This is the bumper and front structure of a 6 kg underwater inspection vehicle. Datum: hull axis and mid-length, in mm as (across, up, forward).

- Join four 6 mm rails at (±26, ±60), ending at 124, tapped M3 in their ends.
- Join four 10 mm tubes at (±124, ±43), ending at 137.5, cross-tapped M3 from outboard at 134.
- Carry four thruster ducts, 60.4 across. Rim centres (±77, ±55.5, 144.5); axes toed in 29° and raised 41°. Their 3 mm lugs seat at (±110, ±65, 118.5) and (±43, ±45, 128).
- Hold two lamps at (±70, 0): a 29 mm shoulder stops at 159.5, a 23.2 mm nose reaches 162, and a clamp behind is screwed on at 152, at (±89.5, 0) and (±58, ±15.5).
- Clear a camera bezel 66 across, from 163 to 170, and the hull's nose behind it, which widens from 66 at 160, bulging on a 45 mm radius, to 107 at 126, and then to 118 at 120.
- Take 25 N from each thruster, either way, and bumps at 1 m/s.
- Fresh and sea water; 2,000 a year; at most 300 wide.

Four canted ducts, two lamps and eight rods meet in this piece, so I mould it in PC-ABS: at 2,000 a year one tool replaces a stack of brackets. The mould opens fore and aft and shuts off in the duct openings. Only the tube screws' holes run across the draw, and they are drilled afterwards.

The skin is a domed shell 2.5 mm thick with its outer edge rolled at 4.5 mm, so that it slides off walls; the roll thins it to about 2 mm there. Ribs half to two thirds as thick at their root stand inside and stiffen it; the thickest may show faintly on the face. Duct openings are 61.6 mm across, 0.6 mm clear all round. Tubes enter sockets 10.5 mm deep, which take bending before the screw does. Rails end on a 3 mm floor under their screw heads. Bosses of 7 mm with 2.4 mm pilots take thread-forming screws for ducts and lamps. The lamps look out through funnels that leave their glass behind the skin, and the camera opening starts at 67 mm.

The skin alone would not guard the thrusters: a wall met 15° to one side would strike the duct rims 4 mm before it, and the bump would then pull on their screws. So a 2.5 mm lip rises round the foremost third of each duct opening to 1 mm beyond the duct's rim, and meets such a wall 3 mm before the duct does. That makes it 20 mm high at most on the duct's side and 23 mm outside, along the duct's axis. Alone it would lean across the 0.6 mm gap onto the duct under less than 100 N, and 6 kg at 1 m/s bring 3 J. So four 1.5 mm ribs, 12 mm apart and in line with the draw, tie its outside to the skin. A bump at 1 m/s into such a wall must still show that it keeps off the duct.

CAD program (build123d, mm):

```python
"""Front frame: x across, y up, z the station, which runs forward from the hull's mid-length.
The constants and their comments call across y and up z."""

import functools
import math
from build123d import *

DRAFT = 1
FINE_DRAFT = 0.6
DUCT_AT = (144.5, 77, 55.5)
DUCT_TOE_IN, DUCT_RISE, DUCT_CLOCK = 29, 41, 30  # the last turns the duct about its own axis, which leaves its round opening as it is
DUCT_LUGS = [(118.5, 110, 65), (128, 43, 45)]  # (station, y, z) of each lug's seat on the frame
RAIL_D, RAIL_Y, RAIL_Z = 6, 26, 60
RAIL_FRONT = 124
TUBE_D = 10
TUBE_Z = 43
TUBE_END_Y = 124
TUBE_END = 137.5
TUBE_SCREW = 134
LEAD_IN = 0.6  # on the ends of rails and side tubes, and at the mouths that take them
FRAME_ROWS = {
    0: [(0, 177), (18, 175), (35, 170), (48, 159), (56, 141), (60, 120), (66, 85)],
    15: [(0, 175), (18, 173), (34, 168), (46, 158), (54, 141), (59, 120), (65, 85)],
    30: [(0, 172), (17, 170), (32, 164), (43, 155), (51, 140), (57, 120), (65, 85)],
    45: [(0, 170), (17, 167), (31, 161), (42, 151), (51, 138), (59, 119), (70, 85)],
    60: [(0, 168), (18, 165), (33, 158), (46, 148), (57, 135), (68, 116), (81, 85)],
    75: [(0, 166), (19, 163), (36, 156), (51, 146), (65, 133), (78, 113), (92, 85)],
    90: [(0, 163), (20, 160), (38, 154), (54, 145), (69, 132), (83, 112), (97, 85)],
    105: [(0, 158), (20, 156), (38, 151), (55, 143), (70, 130), (84, 111), (98, 85)],
    120: [(0, 152), (20, 151), (38, 148), (55, 140), (69, 127), (82, 109), (96, 85)],
    135: [(0, 145), (20, 145), (38, 142), (54, 135), (67, 122), (79, 105), (91, 85)],
}
FRAME_OUTLINE = [(111, 0), (114, 10), (123, 22), (130, 35), (131, 49), (126, 64), (114, 77), (97, 82.1), (79, 78), (62, 67), (47, 56), (33, 54), (17, 57), (0, 59)]  # a quarter, (y, z)
FRAME_RIM = [(0, 145), (25, 139), (45, 129), (68, 113), (84, 100), (110, 78)]  # the skirt's edge at the lobes' crown, (z, station)
RIM_CROWN_Y, RIM_SWEEP = 95, 0.1
FRAME_WALL, FRAME_EDGE_R = 2.5, 4.5
BROW_BACK, BROW_FACE = 126.5, 130.5  # the flat flange that carries the rails
BROW = [(44, 50), (41, 56), (-41, 56, -69), (-44, 50)]
BOSS_D, PILOT_D, PILOT_DEPTH = 7, 2.4, 11  # for ST2.9 screws
RAIL_BOSS_D, RAIL_BOSS_L, RAIL_FLOOR = 10, 4.8, 3
TUBE_PAD_Y, TUBE_SOCKET = 131.3, 127
DUCT_HOLE_R = 30.8
LIP_RISE, LIP_W = 1, 54  # the lip that guards each duct: its height beyond the duct's rim, and its width
LIP_RIBS, LIP_RIB_T, LIP_RIB_LEAN = (-12, 0, 12, 24), 1.8, 25  # places across the lip; thickness at LIP_ROOT, which leaves about 1.5 at the skin; angle of their edge to the duct's axis
LIP_ROOT, LIP_DEPTH = 138, 35  # the station from which lip and ribs are drawn, and the ribs' depth along the duct, before both are cut to the skin
RIB_DEPTH = 4
RIBS = [((104, 60), (112, 82), 112), ((108, 52), (130, 62), 120), ((105, 36), (130, 27), 138), ((98, 30), (118, 12), 144), ((88, 60), (88, 84), 108), ((78, 58), (68, 76), 108)]  # from, to, and a station: each web is drawn from 8 mm behind it, then cut to RIB_DEPTH under the skin
NOSE_RIBS = [((9, 37), (12, 52), 146), ((23, 30), (33, 44), 146), ((34, 17), (50, 27), 154)]
CAMERA_HOLE_D, RING_RIB_R = 67, 38
LAMP_Y, LAMP_HOLE_D, LAMP_STOP, LAMP_RECESS, LAMP_CLAMP = 70, 23.6, 159.5, 161.5, 152
LAMP_SCREWS = [(19.5, 0), (-12, 15.5), (-12, -15.5)]  # from the lamp's axis, outboard and up
VENT_Y, VENT_MOUTH, VENT_LEAN, VENT_DEPTH, VENT_THROAT = 102, 159.6, 18, 4.5, 0.55  # a three-pointed funnel; its throat is that share of its mouth
VENT = [(-10, 1.4, 1.45), (2.6, 9.6, -17), (5.4, 8.6, 1.55), (5.4, -8.6, -20), (2.6, -9.6, 1.55), (-10, -1.4, -17)]


def slope(angle):
    return math.tan(math.radians(angle))


def outline(points, plane=Plane.XY):
    """A closed sketch through (u, v) points; a third number is the radius of the arc that leads there, clockwise if positive."""
    with BuildSketch(plane) as sketch:
        with BuildLine():
            for a, b in zip(points, [*points[1:], points[0]]):
                if len(b) == 3:
                    RadiusArc(a[:2], b[:2], b[2])
                else:
                    Line(a[:2], b)
        make_face()
    face = sketch.sketch.face()
    return face if face.normal_at().dot(plane.z_dir) > 0 else -face


def section(profile):
    """The half section of a round piece, to revolve about Z."""
    return outline(profile, Plane.XZ)


def peg(at, along, d, length, draft=0):
    """A round boss or core pin that narrows from its root by the draft."""
    plane = Plane(at, z_dir=along)
    return Solid.make_cone(d / 2, d / 2 - length * slope(draft), length, plane) if draft else Solid.make_cylinder(d / 2, length, plane)


def bored(at, along, d, depth, **more):
    """A drilled hole, as a row of a piece's hole table."""
    return {"at": tuple(Vector(at)), "along": tuple(Vector(along)), "d": d, "depth": depth, **more}


def drills(table):
    """What the holes of a table take away."""
    cutters = []
    for row in table:
        r, depth = row.get("ream", row["d"]) / 2, row["depth"]
        mouth = [(r, -0.3)]
        if "tap" in row:
            mouth = [(row["tap"] / 2, -0.3), (row["tap"] / 2, row["tap_depth"]), (r, row["tap_depth"])]
        elif "countersink" in row:
            mouth = [(row["countersink"] / 2 + 0.3, -0.3), (r, row["countersink"] / 2 - r)]
        shape = section([(0, -0.3), *mouth, (r, depth), (0, depth + r / slope(59))])
        cutters.append(Plane(row["at"], z_dir=row["along"]).location * Solid.revolve(shape, 360, Axis.Z))
    return cutters


def pocket(at, along, d, depth, beyond):
    """The core pin of a moulded socket, from its floor outward, with draft and a lead-in at the mouth."""
    r = d / 2 + (depth - LEAD_IN) * slope(FINE_DRAFT)
    half = section([(0, 0), (d / 2, 0), (r, depth - LEAD_IN), (r + LEAD_IN + 0.1, depth + 0.1), (r + LEAD_IN + 0.3, depth + beyond), (0, depth + beyond)])
    return Plane(at, z_dir=along).location * Solid.revolve(half, 360, Axis.Z)


UP, DOWN = (0, 0, 1), (0, 0, -1)


def duct_plane(a, b, c):
    """A thruster's place about the hull's middle: z is the thrust line, and x lies across it."""
    toe, rise = math.radians(DUCT_TOE_IN), math.radians(DUCT_RISE)
    level = Vector(-a * math.sin(toe), -b * math.cos(toe), 0)
    thrust = (a * math.cos(rise) * math.cos(toe), -b * math.cos(rise) * math.sin(toe), c * math.sin(rise))
    return Plane((a * DUCT_AT[0], b * DUCT_AT[1], c * DUCT_AT[2]), x_dir=level.rotate(Axis((0, 0, 0), thrust), -a * b * c * DUCT_CLOCK), z_dir=thrust)


def both_ways(half):
    """A row of (across, along) points and its mirror image, from end to end."""
    return [(-a, b) for a, b in half[:0:-1]] + list(half)


def corners(y, z):
    return [(a * y, b * z) for a in (-1, 1) for b in (1, -1)]


@functools.cache
def crown(inset):
    """All that lies behind the frame's sculpted face, or behind a face so far inside it."""
    net = [[Vector(y, z, s) for z, s in both_ways(row)] for y, row in both_ways(list(FRAME_ROWS.items()))]
    sections = []
    for i, row in enumerate(net):
        points = []
        for j, point in enumerate(row):
            across = net[min(i + 1, len(net) - 1)][j] - net[max(i - 1, 0)][j]
            n = across.cross(row[min(j + 1, len(row) - 1)] - row[max(j - 1, 0)]).normalized()
            lean = Vector(0, n.Y, n.Z if 0 < j < len(row) - 1 else 0)
            points.append(point - lean * (inset / lean.dot(n)))
        sections.append(Wire([Edge.make_spline(points, parameters=[-0.6, *range(1, len(points) - 1), len(points) - 0.4]), Edge.make_line(points[-1], points[0])]))
    return Solid.make_loft(sections)


def quarter(margin=0):
    """The upper right quarter of a frame's space."""
    return Solid.make_box(200, 150, 200, Plane((-margin, -margin, 50)))


@functools.cache
def skirt(inset):
    """A little over a quarter of the frame's outline, as a drafted wall."""
    half = FRAME_OUTLINE + [(-y, z) for y, z in FRAME_OUTLINE[-2::-1]]
    ring = [Vector(y, z) for y, z in [(y, -z) for y, z in half[-2:0:-1]] + half]
    inward = [Vector(UP).cross(ring[(k + 1) % len(ring)] - ring[k - 1]).normalized() for k in range(len(ring))]
    sections = []
    for s in (90, 185):
        points = [p + n * (inset + (s - 125) * slope(DRAFT)) + Vector(0, 0, s) for p, n in zip(ring, inward) if p.X > -35 and p.Y > -25]
        corner = Vector(points[-1].X, points[0].Y, s)
        sections.append(Wire([Edge.make_spline(points, parameters=list(range(len(points)))), Edge.make_line(points[-1], corner), Edge.make_line(corner, points[0])]))
    return Solid.make_loft(sections, ruled=True)


@functools.cache
def wing(inset):
    """A quarter of the frame's outer body with its rolled edge, or of the room so far inside it."""
    with BuildPart() as body:
        add(skirt(inset))
        add(quarter(2 + inset), mode=Mode.INTERSECT)
        add(crown(inset), mode=Mode.INTERSECT)
        if not inset:
            fillet(body.faces().sort_by(Axis.Z)[-1].edges().sort_by(SortBy.LENGTH)[-1], FRAME_EDGE_R)
    return body.part


def four_quarters(upper, lower, upper_right=None):
    """One solid from two quarters and their mirror images, stitched at the planes of symmetry."""
    upper, lower, upper_right = ([f for f in q.faces() if min(f.bounding_box(optimal=False).max.X, f.bounding_box(optimal=False).max.Y) > 0.05] for q in (upper, lower, upper_right or upper))
    lower = [f.mirror(Plane.XZ) for f in lower]
    return Solid(Shell(upper_right + lower + [f.mirror(Plane.YZ) for f in upper + lower]))


@functools.cache
def behind_rim():
    """All that lies beyond the free edge of the skirt and the back of the brows."""
    sections = []
    for y in (-10, 190):
        edge = [Vector(y, z, s + RIM_SWEEP * (y - RIM_CROWN_Y)) for z, s in both_ways(FRAME_RIM)]
        feet = [edge[-1], Vector(y, edge[-1].Y, 40), Vector(y, edge[0].Y, 40), edge[0]]
        sections.append(Wire([Edge.make_spline(edge), *(Edge.make_line(a, b) for a, b in zip(feet, feet[1:]))]))
    with BuildPart() as room:
        add(Solid.make_loft(sections, ruled=True))
        extrude(outline([(-9, BROW_BACK), (44.3, BROW_BACK), (60, 100), (68, 45), (-9, 45)], Plane.XZ), 105, both=True)
    return room.part


def duct_bore(back=45, out=30, wider=0, draft=0):
    """The opening for a duct, or a wider round body about its axis."""
    plane = Plane(Plane.YZ.location.inverse() * duct_plane(1, 1, 1).location)
    return peg(plane.origin - plane.z_dir * back, plane.z_dir, 2 * (DUCT_HOLE_R + wider), back + out, draft)


def duct_guard():
    """The lip round the foremost third of a duct's opening, with the ribs that tie it to the skin. It is solid until the opening is bored; its ends and ribs run with the draw."""
    thrust = duct_plane(1, 1, 1).z_dir
    plan = Plane((DUCT_AT[1], DUCT_AT[2], LIP_ROOT), x_dir=(-thrust.Y, -thrust.Z, 0), z_dir=UP)  # x points from the duct's axis to the lip
    with BuildPart() as webs:
        with BuildSketch(plan):
            with Locations(*[(27, across) for across in LIP_RIBS]):
                Rectangle(30, LIP_RIB_T)
        extrude(amount=37, taper=FINE_DRAFT)
        add(duct_bore(LIP_DEPTH, 0, FRAME_WALL - 1 + LIP_DEPTH * slope(LIP_RIB_LEAN), LIP_RIB_LEAN), mode=Mode.INTERSECT)
    with BuildPart() as guard:
        with BuildSketch(plan):
            with Locations((25, 0)):
                Rectangle(40, LIP_W)
        extrude(amount=37, taper=FINE_DRAFT)
        add(duct_bore(out=LIP_RISE, wider=FRAME_WALL), mode=Mode.INTERSECT)
        add(webs.part)
        add(crown(1.6), mode=Mode.SUBTRACT)
    return guard.part


def ribs(table):
    with BuildPart() as webs:
        for start, end, tip in table:
            run = Vector(end) - Vector(start)
            with BuildSketch(Plane.XY.offset(tip - 8)):
                with Locations(Vector(start) + run / 2):
                    Rectangle(run.length, 1.1, rotation=math.degrees(math.atan2(run.Y, run.X)))
            extrude(amount=45, taper=-FINE_DRAFT)
        add(Pos(0, 0, -RIB_DEPTH) * crown(FRAME_WALL), mode=Mode.SUBTRACT)
    return webs.part


def tube_block(length, inset=0):
    with BuildPart() as block:
        with BuildSketch(Plane((TUBE_END_Y, TUBE_Z, TUBE_SOCKET))):
            RectangleRounded(2 * (TUBE_PAD_Y - TUBE_END_Y - inset) - 0.2, 14.5 - 2 * inset, 4)
        extrude(amount=length, taper=-FINE_DRAFT)
    return block.part


def tube_coring():
    return peg((TUBE_END_Y, TUBE_Z, TUBE_END - 1), UP, 7, 14, DRAFT)


def tube_socket():
    """A block inside the lobe that takes a side tube's end; it stands proud as a flat for the screw."""
    with BuildPart() as block:
        add(tube_block(TUBE_END + FRAME_WALL - TUBE_SOCKET))
        fillet(block.edges().group_by(Axis.Z)[-1], 3.5)
        add(crown(1.6), mode=Mode.INTERSECT)
        add(tube_coring(), mode=Mode.SUBTRACT)
    return block.part


def frame_shell(rib_table, seats):
    """The main body of a quarter: the shell with its ribs, screw bosses at seats (station, y, z), a tube socket and a duct's opening with its lip."""
    seats = [*seats, *DUCT_LUGS]
    with BuildPart() as inside:
        add(ribs(rib_table))
        add([peg((y, z, s), UP, BOSS_D, 28, -FINE_DRAFT) for s, y, z in seats])
        add(tube_block(24, -0.08))
        add(wing(FRAME_WALL - 0.5), mode=Mode.INTERSECT)
        add(Pos(0, 0, 0.8) * behind_rim(), mode=Mode.SUBTRACT)
        add([tube_coring(), *[peg((y, z, s - 1), UP, PILOT_D, PILOT_DEPTH + 1, FINE_DRAFT) for s, y, z in seats]], mode=Mode.SUBTRACT)
    with BuildPart() as shell:
        add(wing(0))
        add(behind_rim(), mode=Mode.SUBTRACT)
        add(wing(FRAME_WALL), mode=Mode.SUBTRACT)
        add(inside.part)
        add(tube_socket())
        add(duct_guard())
        add(pocket((TUBE_END_Y, TUBE_Z, TUBE_END), DOWN, TUBE_D + 0.1, TUBE_END - TUBE_SOCKET, 20), mode=Mode.SUBTRACT)
        add(duct_bore(), mode=Mode.SUBTRACT)
    return shell.part


TUBE_SCREW_HOLES = [bored((y, z, TUBE_SCREW), (-math.copysign(1, y), 0, 0), 3.4, 4) for y, z in corners(TUBE_PAD_Y, TUBE_Z)]


def rail_socket(end, mouth):
    return pocket((RAIL_Y, RAIL_Z, end), DOWN, RAIL_D + 0.1, end - mouth, 4)


def rail_screw_well(end):
    """The clearance hole and counterbore for the M3 screw in a rail's end."""
    well = section([(0, end - 0.1), (1.7, end - 0.1), (1.7, end + RAIL_FLOOR), (3, end + RAIL_FLOOR), (3.1, end + 10), (0, end + 10)])
    return Pos(RAIL_Y, RAIL_Z) * Solid.revolve(well, 360, Axis.Z)


def lamp_funnel():
    funnel = section([(0, LAMP_STOP - 0.1), (LAMP_HOLE_D / 2, LAMP_STOP - 0.1), (LAMP_HOLE_D / 2, LAMP_RECESS), (17, 170.5), (0, 170.5)])
    return Pos(LAMP_Y, 0) * Rot(0, 0, -90) * Solid.revolve(funnel, 360, Axis.Z)


def vent_funnel(more=0):
    """The vent, or a funnel wider by that share of its mouth."""
    levels = ((VENT_MOUTH - VENT_DEPTH, VENT_THROAT + more), (VENT_MOUTH, 1 + more))
    return Solid.make_loft([(Pos(VENT_Y, 0, s) * Rot(0, VENT_LEAN, 0) * outline([tuple(share * v for v in p) for p in VENT])).outer_wire() for s, share in levels], ruled=True)


@functools.cache
def front_quarter():
    with BuildPart() as ring:  # the rib round the camera hole, from which the nose ribs run
        add(Rot(0, 0, -20) * Solid.revolve(section([(RING_RIB_R - 0.55, 150), (RING_RIB_R + 0.55, 150), (RING_RIB_R + 0.85, 175), (RING_RIB_R - 0.85, 175)]), 130, Axis.Z))
        add(crown(1.6), mode=Mode.INTERSECT)
        add(Pos(0, 0, -RIB_DEPTH - 0.5) * crown(FRAME_WALL), mode=Mode.SUBTRACT)
    with BuildPart() as lip:
        add(vent_funnel(0.4))
        add(wing(FRAME_WALL - 0.8), mode=Mode.INTERSECT)
    with BuildPart() as pad:
        with Locations((LAMP_Y, 0, LAMP_STOP)):
            Cone(14.5, 18, 10, rotation=(0, 0, -90), align=(Align.CENTER, Align.CENTER, Align.MIN))
        add(crown(1.6), mode=Mode.INTERSECT)
    with BuildPart() as brow:
        extrude(outline(BROW, Plane.XY.offset(BROW_BACK)), BROW_FACE - BROW_BACK, taper=DRAFT)
        add(crown(1.6), mode=Mode.SUBTRACT)
        add(peg((RAIL_Y, RAIL_Z, BROW_BACK + 0.5), DOWN, RAIL_BOSS_D - 1, RAIL_BOSS_L + 0.5, DRAFT))
    with BuildPart() as frame:
        add(frame_shell(RIBS + NOSE_RIBS, [(LAMP_CLAMP, LAMP_Y + y, z) for y, z in LAMP_SCREWS if z >= 0]))
        add([ring.part, lip.part, pad.part, brow.part])
        add([peg((0, 0, 156), UP, CAMERA_HOLE_D, 30, -DRAFT).rotate(Axis.Z, 180), lamp_funnel(), rail_socket(RAIL_FRONT, BROW_BACK - RAIL_BOSS_L)], mode=Mode.SUBTRACT)
        add([vent_funnel(), rail_screw_well(RAIL_FRONT)], mode=Mode.SUBTRACT)
        add(quarter(), mode=Mode.INTERSECT)
    return frame.part


with BuildPart() as frame:
    add(front_quarter())
    add(drills(TUBE_SCREW_HOLES), mode=Mode.SUBTRACT)

result = four_quarters(frame.part, frame.part)
```
